Design the hollow head of a humanoid indoor robot with shoulders 430 wide. It should look like a simple head with ears.

Datum: the neck's top face on the mast's axis; y to the rear, z up.
- Four M5 screws at x ±31, y -8 and 20 clamp the head's floor between the neck and a steel bracket inside.
- A 40 mm square mast rises through the floor to z 108.
- The bracket, 80 wide, 51 deep and 101 high, and a plate of 136 x 82 go in from the front with the head closed elsewhere.
- A black visor covers the face: 214 wide, 135 high, 1 thick, centred at z 128.5, formed to the head's curve. It is taped on with 0.2 mm tape, lies flush, and must come off for repairs.
- The torso and arms hang from the bracket on the same four screws, so pushes against the torso pass through the head's clamped floor. Otherwise the head bears only its own weight and knocks. It is wiped with wet cloths.
- 300 a year.

The head is a closed round body with one large opening, so I mould it rotationally in PA6, 4 mm thick, and paint it. That leaves no seam to fill, which suits 300 a year.

The body is a surface of revolution, 266 across and 268 high. One curve then defines the head and the visor's forming tool alike. The ear domes bring the width to 318 and blend in with a 24 mm radius, so the melt meets no sharp inner corner.

The visor lies in a recess 1.2 deep, its own thickness plus the tape. The recess has 0.4 of room round the visor, and its sides slope so that it leaves the mould. Inside it a window is routed that leaves a ledge 8 wide for the tape. The window is about 198 by 119, which passes both the bracket and the plate.

The floor is flat, with a 43 mm square hole for the mast and four screw holes.

The part in build123d (millimetres):

```python
"""Head. z counts from the ground under the robot: the neck's top face, the brief's datum, lies at z = 1282."""

import functools
import math
from bisect import bisect
from itertools import accumulate
from build123d import *

WALL = 4
NECK_TOP = 1282
CROWN = 1550
HEAD_Z = 1420
HEAD = [(0, CROWN), (45, 1544), (84, 1525), (113, 1492), (130, 1450), (133, 1415), (126, 1373), (106, 1332), (79, 1301), (54, NECK_TOP)]
EAR_TIP, EAR_R, EAR_BLEND = 159, 68, 24
VISOR_TOP, VISOR_LOW, VISOR_HALF, VISOR_BOW, VISOR_CORNER = 1478, 1343, 107, 10, 18
VISOR_T, VISOR_GAP, VISOR_LEDGE, BOND = 1, 0.4, 8, 0.2  # it lies in a recess, on a ledge
NECK_SCREWS = [(x, y) for x in (31, -31) for y in (-8, 20)]
NECK_HOLE = 43
SIDES = (1, -1)  # left, right
CLEAR = {3: 3.4, 4: 4.5, 5: 5.5, 6: 6.6, 8: 9}  # clearance holes, ISO 273


def spaced(loop, count=48):
    """Points at even steps along a closed run of points."""
    loop = [*loop, loop[0]]
    run = [0, *accumulate(math.dist(a, b) for a, b in zip(loop, loop[1:]))]
    spots = [(bisect(run, s := run[-1] * k / count) - 1, s) for k in range(count)]
    return [Vector(*(a + (b - a) * (s - run[i]) / (run[i + 1] - run[i]) for a, b in zip(loop[i], loop[i + 1]))) for i, s in spots]


def hoop(points):
    return Wire([Edge.make_spline([*points, points[0]], tangents=[(points[1] - points[-1]) / 2] * 2, scale=False, parameters=list(range(len(points) + 1)))])


def prism(sketch, plane, length):
    """A sketch laid on a plane and drawn out along its normal."""
    return Solid.extrude(plane * sketch.face(), plane.z_dir * length)


def rounded(width, height, radius):
    with BuildSketch() as sketch:
        RectangleRounded(width, height, radius)
    return sketch.sketch


def facing(body, start, way):
    """The place where a ray meets a body's surface, with z pointing out of it."""
    point, normal = min(body.find_intersection_points(Axis(start, way)), key=lambda hit: (hit[0] - Vector(start)).length)
    return Plane(point, z_dir=normal).location


def through(window, reach=WALL + 2):
    """What a window takes out of the wall that it lies on."""
    normal = window.face().normal_at()
    return Solid.extrude(Pos(-normal * reach) * window.face(), normal * 2 * reach)


def drilled(d, above=2):
    """A hole through a wall whose upper face lies at z = 0."""
    return Solid.make_cylinder(d / 2, WALL + 2 + above, Plane.XY.offset(-WALL - 2))


def neck_window():
    return Plane.XY.offset(NECK_TOP) * rounded(NECK_HOLE, NECK_HOLE, 4.5)


@functools.cache
def skull(wall=0):
    """The plain round of the head, or the surface that lies wall further in."""
    curve = Edge.make_spline([Vector(p) for p in HEAD], tangents=[Vector(1, 0), Vector(HEAD[-1]) - Vector(HEAD[-2])])
    points = [curve @ (k / 16) + (curve % (k / 16)).cross(Vector(0, 0, 1)) * wall for k in range(17)]
    with BuildPart() as head:
        with BuildSketch(Plane.YZ):
            with BuildLine():
                Spline(points, tangents=[curve % 0, curve % 1])
                Polyline(points[-1], (0, points[-1].Y), points[0])
            make_face()
        revolve(axis=Axis.Z)
    return head.part


def visor_outline(grow=0):
    """Level above and below, bowed at the sides."""
    corner, middle = VISOR_HALF - VISOR_BOW, (VISOR_TOP + VISOR_LOW) / 2
    with BuildSketch() as outline:
        with BuildLine():
            for s, z in zip(SIDES, (VISOR_TOP, VISOR_LOW)):
                Line((-corner, z), (corner, z))
                ThreePointArc((s * corner, VISOR_LOW), (s * VISOR_HALF, middle), (s * corner, VISOR_TOP))
        make_face()
        fillet(outline.vertices(), VISOR_CORNER)
        if grow:
            offset(amount=grow)
    return outline.sketch


def visor_seat(wall=0):
    """The recess that the visor lies in, with sides that slope at 30 degrees, or the one that lies wall further in."""
    edge = spaced([tuple(p) for p in visor_outline(VISOR_GAP).wire().positions([k / 400 for k in range(400)])], 60)
    corners = [Plane(facing(skull(VISOR_T + BOND), (p.X, -400, p.Y), (0, 1, 0))) for p in edge]
    across = [(b.origin - a.origin).cross(c.z_dir).normalized() for a, c, b in zip(corners[-1:] + corners, corners, corners[1:] + corners[:1])]
    slope = math.radians(30)
    foot, top = ([c.origin + t * math.copysign(1, t.Y) * (rise / math.tan(slope) + wall * math.tan(slope / 2)) + c.z_dir * (rise - wall) for c, t in zip(corners, across)]
                 for rise in (-0.3, 2))
    rings = [[Vector(p.X / 2, -20, (p.Z + HEAD_Z) / 2) for p in foot], foot, top, [Vector(p.X, -200, p.Z) for p in top]]
    return Solid.make_loft([hoop(points) for points in rings], ruled=True).cut(skull(wall + VISOR_T + BOND))


@functools.cache
def head_body(wall=0):
    """The head with its ears and the visor's seat."""
    seat = visor_seat(wall)
    with BuildPart() as head:
        add(skull(wall))
        add([Solid.make_sphere(EAR_R - wall, Plane((s * (EAR_TIP - EAR_R), 0, HEAD_Z), x_dir=(-s, 0, 0), z_dir=(0, 0, 1))) for s in SIDES])
        fillet([edge for ear in head.faces().filter_by(GeomType.SPHERE) for edge in ear.edges()], EAR_BLEND + wall)
        add(seat, mode=Mode.SUBTRACT)
    return head.part


cuts = [prism(visor_outline(-VISOR_LEDGE), Plane.XZ, 200), through(neck_window()), *(Pos(x, y, NECK_TOP + WALL) * drilled(CLEAR[5]) for x, y in NECK_SCREWS)]
with BuildPart() as head:
    add(head_body())
    add(head_body(WALL).split(Plane.XY.offset(NECK_TOP + WALL)), mode=Mode.SUBTRACT)
    add(cuts, mode=Mode.SUBTRACT)

result = head.part
```
